This piece closes the bottom and back of a dust-protected control desk, 1,000 mm wide over two welded 1.9 mm side sheets, and 12 are needed a year. From the floor and the desk's back face, it sits on a plinth 200 mm high with M6 nuts at 22 and 323 mm forward and 400 mm to each side of the middle, meets the door opening's lower edge 232 mm up and 363 mm forward, and ends under a sloping lid at 1,136 mm. Its back carries 17 kg of switchgear on four M6 standoffs, 840 x 450 mm apart and centred 535 mm up, and lets cables through 250 mm up by an 18-way entry frame with screws 294 mm apart, 285 mm left of centre, and two M12 sockets, 90 and 50 mm left.

Dust gets in at seams, so sill, floor and back are one sheet with two bends. Only the ends and the top edge need welding. Laser-cut S235, 1.9 mm thick, folds easily at this length and matches the side sheets. The width is 996.2 mm, which fits between them.

The sill rises 32 mm from the floor to the door opening and gives the door's seal an edge. It also stiffens the floor's front, as the back does behind.

All openings are cut in the flat. Four 7 mm holes meet the plinth's nuts. Four 8.7 mm holes take clinched standoffs, so no screw heads show on the back; each carries about 4 kg. The cable window is 274 x 24 mm with its two screws outside it, and two 12.5 mm holes take the sockets.

The model, in CadQuery:

```python
"""Desk shell. Sill, floor and back."""

import cadquery as cq

T2 = 1.9
CLEAR = {4: 4.5, 5: 5.5, 6: 6.6, 8: 9, 10: 11, 12: 13.5, 16: 17}
CLINCH_D = 8.7
BARREL_HOLE = 12.5
DESK_W = 1000
DESK_FRONT = -363
DESK_HIGH = 1139
OPENING = (232, 800)
PLINTH_H = 200
PLINTH_DEEP = 345
PLINTH_BOLTS = [(x, y) for x in (-400, 400) for y in (-22, 22 - PLINTH_DEEP)]
SOCKETS_AT = ((-90, 250), (-50, 250))  # in the back: for the fence's gate switch, and for the line's signals
BACKPLATE_Z = 535
STANDOFFS = (840, 450)
ENTRY_GROMMETS = (4.5, 9, 7, 10, 4.5, 4.5, 4.5, 10, 4.5, 4.5, 4.5, 4.5, 4, 4, 4, 4, 0, 10)  # each grips its own cable; 0 is a blind spare
ENTRY_AT, ENTRY_WAYS, ENTRY_PITCH, ENTRY_SCREWS = (-285, 250), len(ENTRY_GROMMETS), 15, (-147, 147)

BEND = 2 * T2  # outside radius; the inside radius is one thickness
top = DESK_HIGH - 2.65

shell = (
    cq.Workplane("YZ")
    .moveTo(DESK_FRONT, OPENING[0])
    .lineTo(DESK_FRONT, PLINTH_H + BEND)
    .tangentArcPoint((BEND, -BEND))
    .lineTo(-BEND, PLINTH_H)
    .tangentArcPoint((BEND, BEND))
    .lineTo(0, top)
    .lineTo(-T2, top)
    .lineTo(-T2, PLINTH_H + BEND)
    .tangentArcPoint((-T2, -T2))
    .lineTo(DESK_FRONT + BEND, PLINTH_H + T2)
    .tangentArcPoint((-T2, T2))
    .lineTo(DESK_FRONT + T2, OPENING[0])
    .close()
    .extrude(DESK_W / 2 - T2, both=True)
)

bolts = (
    cq.Workplane("XY", origin=(0, 0, PLINTH_H))
    .pushPoints(PLINTH_BOLTS)
    .circle(7 / 2)
    .extrude(T2)
)

# M6 clinch standoffs
standoffs = (
    cq.Workplane("XZ")
    .center(0, BACKPLATE_Z)
    .rarray(*STANDOFFS, 2, 2)
    .circle(CLINCH_D / 2)
    .extrude(T2)
)

entry = (
    cq.Workplane("XZ")
    .center(*ENTRY_AT)
    .rect(ENTRY_WAYS * ENTRY_PITCH + 4, 24)
    .extrude(T2)
    .edges("|Y")
    .fillet(4)
)
entry_screws = (
    cq.Workplane("XZ")
    .center(*ENTRY_AT)
    .pushPoints([(x, 0) for x in ENTRY_SCREWS])
    .circle(CLEAR[5] / 2)
    .extrude(T2)
)

sockets = cq.Workplane("XZ").pushPoints(SOCKETS_AT).circle(BARREL_HOLE / 2).extrude(T2)

result = shell.cut(bolts).cut(standoffs).cut(entry).cut(entry_screws).cut(sockets)
```
